This plate carries one end of a conveyor's 20 mm shaft at the end of the conveyor's side channel, and lets the belt be tensioned. Sizes count from the shaft's axis.
- Bearing: a bought two-bolt flange unit on the outer face, M10 bolts 45 mm from the axis on opposite sides, at any angle; its housing reaches 57 mm each way along their line.
- Channel: two M6 threads on the axis's level, 110 and 165 mm toward the conveyor.
- Where the belt is tensioned, a jack screw pushes on the plate's end face, 190 mm toward the conveyor.
- Where one conveyor follows another, a transfer plate lies 38 mm above the axis, held by one M5 screw from above, 45 mm beyond the axis. The other conveyor's shaft is 120 mm away, and on one side the same plate carries it. The packs are 120 mm long and must reach one belt as they leave the other, so the shafts can't stand further apart.
- Take-up: 8 mm either way. Belt load: 800 N along the conveyor.
- Either hand; 210 a year.

Everything lies in one plane, so this is a laser-cut plate: S235, 244 x 76 x 10. Its 76 height puts the top edge exactly under the transfer plate, and makes it symmetrical about the axis apart from the bearing's bolts and one M5 hole in that edge. The holes for bearing and channel go straight through, so either face can lie outward, for either hand.

I choose 10 mm for the threads. The M10 bearing bolts screw straight into the plate with a full diameter of thread, so no nuts are needed behind it, and the edge is thick enough for an M5 thread 14 deep. The shaft passes through a 30 mm hole.

Two slots, 7.2 wide with 16 mm between their end centres, give the 8 mm of take-up each way. Where one conveyor follows another, a level bearing would allow at most 4 mm of it outward: plates that end just past its housing, at 58, are 120 - 2 x 58 = 4 mm apart, and then they meet. A shorter plate alone would not cure this, as the bearing housings would be only 120 - 2 x 57 = 6 mm apart, and the packs don't let the conveyors stand further apart. So the bearing is turned by 30 degrees, which puts its outer bolt 39 mm beyond the axis and 22.5 below it, clear of the M5 thread, and the inner one as far behind and above. The housing then reaches only 39 + 12 = 51 mm, and the plate ends at 54, which leaves 120 - 2 x 54 - 8 = 4 mm at full take-up, as only one of the two belts is tensioned there. On the other side, the drive's plate reaches 56 mm from its shaft, which leaves 120 - 54 - 56 - 8 = 2 mm.

The transfer plate moves along with this one, so I ask its designer to end it 8 mm sooner toward the other conveyor: its far edge at 87 instead of 95 mm beyond this axis, or it runs into that belt, and the ears that take its screws at 52 instead of 60, or they run into the drive's plate. Where the belt is tensioned, the jack screw moves the cheek and holds the belt's pull, while the two M6 screws clamp it. The plate ends 54 beyond the axis, just past the bearing housing. Corners are rounded by 6, which keeps the edge flat to 48 beyond the axis, past the M5 thread's mouth at 47.5, and it is powder coated.

CAD program (FreeCAD, mm):

```python
"""Bearing cheek."""

import FreeCAD as App
import Part
from FreeCAD import Vector


def both(half, middle=0):
    return (middle - half, middle + half)


X, Y, Z = Vector(1, 0, 0), Vector(0, 1, 0), Vector(0, 0, 1)
UNIT_BOLTS, UNIT_TILT = 90, 30  # the bearing is turned, outer bolt down, to pass the next conveyor's
CHEEK_T, CHEEK_END, CHEEK_HALF, CHEEK_BOLTS, CHEEK_SLOT = 10, 54, 38, (-110, -165), 7.2  # the bolted plates that carry each shaft, and tension it
CHEEK_HEEL = CHEEK_BOLTS[1] - 25
DEAD_BOLTS = (45, 24)


def holes(d, points, way, depth):
    return [Part.makeCylinder(d / 2, depth, point, way) for point in points]


def slots(width, centres, levels):
    """Round-ended slots along Y, cut through X, each between two centres."""
    r, x = width / 2, min(levels)
    cutters = []
    for a, b in centres:
        p1, p2 = Vector(x, a, -r), Vector(x, b, -r)
        p3, p4 = Vector(x, b, r), Vector(x, a, r)
        wire = Part.Wire([
            Part.LineSegment(p1, p2).toShape(),
            Part.Arc(p2, Vector(x, b + r, 0), p3).toShape(),
            Part.LineSegment(p3, p4).toShape(),
            Part.Arc(p4, Vector(x, a - r, 0), p1).toShape(),
        ])
        cutters.append(Part.Face(wire).extrude(X * (max(levels) - x)))
    return cutters


def unit_seat(centre, way, side, depth, bolt=10):
    """The clearance hole and the two bolt holes for an oval flange unit."""
    bolts = [centre + side * k for k in both(UNIT_BOLTS / 2)]
    return holes(30, [centre], way, depth) + holes(bolt, bolts, way, depth)


cheek = Part.makeBox(CHEEK_T, CHEEK_END - CHEEK_HEEL, 2 * CHEEK_HALF,
                     Vector(-CHEEK_T / 2, CHEEK_HEEL, -CHEEK_HALF))
corners = [e for e in cheek.Edges if abs(e.BoundBox.XLength - CHEEK_T) < 0.01]
cheek = cheek.makeFillet(6, corners)

cutters = holes(5, [Vector(0, DEAD_BOLTS[0], CHEEK_HALF)], -Z, 14)
cutters += unit_seat(Vector(-CHEEK_T / 2, 0, 0), X, App.Rotation(X, -UNIT_TILT).multVec(Y), CHEEK_T)
cutters += slots(CHEEK_SLOT, [(y - 8, y + 8) for y in CHEEK_BOLTS], both(CHEEK_T / 2))

result = cheek.cut(cutters)
Part.show(result)
```
